Under a roller deck lies a cross track: a flat steel bar 150 mm wide and 20 mm thick, held at its ends, 830 mm either side of the centre. Two lifting rollers push up on it with 13 kN each, 731 mm either side of the centre. On its own the track would bow by 21 mm. Design a stiffener for its upper side.
- The bow must stay under 3 mm.
- Deck rollers of 60 mm diameter cross above at a pitch of 101.6 mm, with their axes 48 mm above the track's top. The stiffener may stand between two of them.
- Drive chains run beyond 775 mm from the centre.
- 30 a year; welding is possible.

Height is what stiffens a flat bar, and the only height here is between two deck rollers, where 41.6 mm is free. A flat of 15 x 50 mm on edge fits there, with 13 mm of air to each roller.

Welded to the track it forms a T-section, whose second moment of area is 99 cm⁴ against 10 cm⁴ for the track alone. The rollers' moment is 13 kN x 0.0985 m = 1.28 kN m, so the bow falls to 2.1 mm. The rib's upper edge sees 68 MPa, which S235 takes easily.

The rib is 1,530 mm long. It reaches past both lifting rollers, to 765 mm from the centre, and stops short of the chains. Bar stock is sawn to length, welded on and painted; nothing else is machined.

The model, in FreeCAD:

```python
"""Track rib. The lifting rollers bear inboard of the track's held ends; the rib keeps the track from bowing, and ends short of the chains."""

import FreeCAD as App
import Part
from FreeCAD import Vector

ROLLER_TUBE_Y = (-817, 765)
TRACK_RIB_T = 15
TRACK_RIB_H = 50

result = Part.makeBox(
    TRACK_RIB_T,
    2 * ROLLER_TUBE_Y[1],
    TRACK_RIB_H,
    Vector(-TRACK_RIB_T / 2, -ROLLER_TUBE_Y[1], 0),
)
Part.show(result)
```
